Please design the propeller that turns anticlockwise, seen from above, on a hand-sized indoor drone. Each drone has two of them, and two that turn the other way, so we need 400,000 a year and assemblers must be able to tell the hands apart.

It sits directly on a motor shaft 0.8 mm in diameter that stands 4.5 mm out of the motor's front face. A bearing nose, 2.2 mm across, rises 0.5 mm from that face. The nearest fixed column is 24.1 mm from the shaft's axis and can be pushed 1.6 mm closer in a bump. The next rotor's axis is 47.4 mm away, with an equal propeller. A cover reaches 1.3 mm above the motor's face, from 17 mm outward.

We want about 14.5 g of thrust at 29,000 rpm. The motor gives 0.45 mN·m continuously and 1.0 in bursts.

Two limits fix the diameter. The column may come in to 22.5 mm, and two equal propellers share 47.4 mm. A tip radius of 21.9 mm leaves about 0.5 mm in a bump and 3.5 mm between neighbours.

Two blades are moulded in one with the hub, in polypropylene, which is light and survives a touch. Outside the hub a blade weighs about 0.067 g, centred 12 mm from the axis, so at 29,000 rpm it pulls with 0.000067 × 3037² × 0.012 = 7.4 N. The root is only about 2.8 mm wide, with a section of 2 mm², so the spin stress there is nearly 4 MPa. Half the thrust, 0.07 N about 15 mm out from the root, bends a section modulus of roughly 0.2 mm³ and adds some 5 MPa. Polypropylene yields at about 30 MPa, so strength doesn't set the thickness. Filling the mould does: 0.8 mm in the middle of the chord and 0.55 at the edges.

Seen from above, the blade is widest, 6.4 mm, at radius 12.5, where it is pitched about 15°; toward the tip the pitch falls. Thrust is still to be tested.

The 0.78 mm bore grips the shaft, and a short ring of 0.74 mm inside it crushes on for more hold. A pip on each blade, 0.25 mm high, marks the hand.

CAD program (FreeCAD, mm):

```python
"""Propeller CCW. z = 0 is the hub's underside, 0.9 above the motor's front face; MOTOR_Z and PROP_Z are the heights of the two in the drone."""

import FreeCAD as App
import Part
from FreeCAD import Vector
from math import sqrt

MARK_D = 1.2
MARK_H = 0.25
BLADE_MARK_R = 6
SHAFT_OUT = 4.5
MOTOR_Z = 25.3  # its front face
PROP_Z, PROP_HUB_D, PROP_HUB_H, PROP_BORE = 26.2, 3.2, 4.6, 0.78
PROP_RING, PROP_RING_Z, PROP_RING_H = 0.74, 2, 0.6  # a ring in the bore that crushes onto the shaft
BLADE = (  # radius; leading edge y, z; trailing edge y, z
    (0.6, 1.1, 3.5, -1.1, 2.3),
    (4.5, 2.1, 3.6, -2.3, 1.9),
    (8.5, 2.6, 3.5, -3.2, 1.6),
    (12.5, 2.9, 3.4, -3.5, 1.7),
    (16.5, 2.7, 3.3, -3, 2.1),
    (20, 2.2, 3.2, -2.2, 2.5),
    (21.9, 1.4, 3, -1.4, 2.7),
)
BLADE_T, BLADE_EDGE = 0.8, 0.55  # thick enough to fill
BLADE_CAMBER = 0.055  # of the chord
AXIS = Vector(0, 0, 1)


def blade_section(r, lead_y, lead_z, trail_y, trail_z):
    middle, crown = (lead_y + trail_y) / 2, (lead_z + trail_z) / 2 + BLADE_CAMBER * abs(lead_y - trail_y)
    sides = []
    for side in (1, -1):
        points = [
            Vector(r, lead_y, lead_z + side * BLADE_EDGE / 2),
            Vector(r, middle, crown + side * BLADE_T / 2),
            Vector(r, trail_y, trail_z + side * BLADE_EDGE / 2),
        ]
        curve = Part.BSplineCurve()
        curve.interpolate(points)
        sides.append((points, curve.toShape()))
    (top, top_edge), (bottom, bottom_edge) = sides
    return Part.Wire([
        top_edge,
        Part.makeLine(top[-1], bottom[-1]),
        bottom_edge,
        Part.makeLine(bottom[0], top[0]),
    ])


blade = Part.makeLoft([blade_section(*row) for row in BLADE], True, False, False, 8)
_, lead_y, lead_z, trail_y, trail_z = BLADE[1]
mark_z = (lead_z + trail_z) / 2 + BLADE_CAMBER * (lead_y - trail_y)
mark = Part.makeCone(MARK_D / 2 + 0.1, MARK_D / 2, BLADE_T / 2 + MARK_H, Vector(BLADE_MARK_R, 0, mark_z))
blade = blade.fuse(mark).removeSplitter()

hub = PROP_HUB_D / 2
outline = Part.makePolygon([Vector(x, 0, z) for x, z in (
    (hub - 0.6, PROP_HUB_H), (0, PROP_HUB_H), (0, 0), (hub - 0.3, 0), (hub, 1.7), (hub, PROP_HUB_H - 0.6),
)])
rounding = Part.Arc(
    Vector(hub, 0, PROP_HUB_H - 0.6),
    Vector(hub - 0.6 + 0.6 / sqrt(2), 0, PROP_HUB_H - 0.6 + 0.6 / sqrt(2)),
    Vector(hub - 0.6, 0, PROP_HUB_H),
).toShape()
prop = Part.Face(Part.Wire(outline.Edges + [rounding])).revolve(Vector(0, 0, 0), AXIS, 360)
prop = prop.multiFuse([blade, blade.rotated(Vector(0, 0, 0), AXIS, 180)]).removeSplitter()

bore, deep = PROP_BORE / 2, MOTOR_Z + SHAFT_OUT - PROP_Z
ring = [(bore, PROP_RING_Z - PROP_RING_H / 2), (PROP_RING / 2, PROP_RING_Z), (bore, PROP_RING_Z + PROP_RING_H / 2)]
outline = Part.makePolygon([Vector(x, 0, z) for x, z in (
    (0, 0), (bore + 0.2, 0), (bore, 0.3), *ring, (bore, deep), (0, deep), (0, 0),
)])
prop = prop.cut(Part.Face(outline).revolve(Vector(0, 0, 0), AXIS, 360))

result = prop.removeSplitter()
Part.show(result)
```
